At each end of a servo motor's rotor this part stops the magnets lengthwise and gives a place for balancing putty. It is bonded on a 17.98 mm shaft seat, against a steel core 28.2 mm across whose magnets reach from there to 34.2 mm; at the front a 19.6 mm shaft collar leaves exactly 2 mm beside the core, and the stator's bore around it is 35.4 mm. The rotor turns at up to 4500 r/min, its inertia should stay low, and the yearly need is 120,000.

A steel plate would short the magnets' ends and weigh three times as much, so this is aluminium 5052, stamped from 2 mm sheet, the thickness that the collar leaves.

At 33.6 mm across it covers 2.7 of the magnets' 3 mm and stays 0.9 mm from the stator's bore all round. The bore is 18.04 mm, 0.06 mm over the seat, which leaves a film for the adhesive.

Eight 3 mm holes on a 12.9 mm radius hold the putty. They lie midway between bore and rim, with 2.4 mm of metal on either side. A hole holds 14 mm³. With putty of 2 g/cm³ that is 28 mg, or 0.36 g mm of correction, and the putty can't slide outward as it could on a flat face. The plate is the same on both sides, so it can't be fitted wrongly.

The part in CadQuery (millimetres):

```python
"""Balance plate."""

import cadquery as cq

CORE_SEAT_D = 18
BALANCE_D, BALANCE_BORE, BALANCE_T, PUTTY_R, PUTTY_D, PUTTY_HOLES = 33.6, CORE_SEAT_D + 0.04, 2, 12.9, 3, 8  # aluminium plates that stop the magnets and take balancing putty

plate = (
    cq.Workplane("XY")
    .circle(BALANCE_D / 2)
    .circle(BALANCE_BORE / 2)
    .extrude(BALANCE_T)
    .cut(
        cq.Workplane("XY")
        .polarArray(PUTTY_R, 0, 360, PUTTY_HOLES)
        .circle(PUTTY_D / 2)
        .extrude(BALANCE_T)
    )
)

result = plate
```
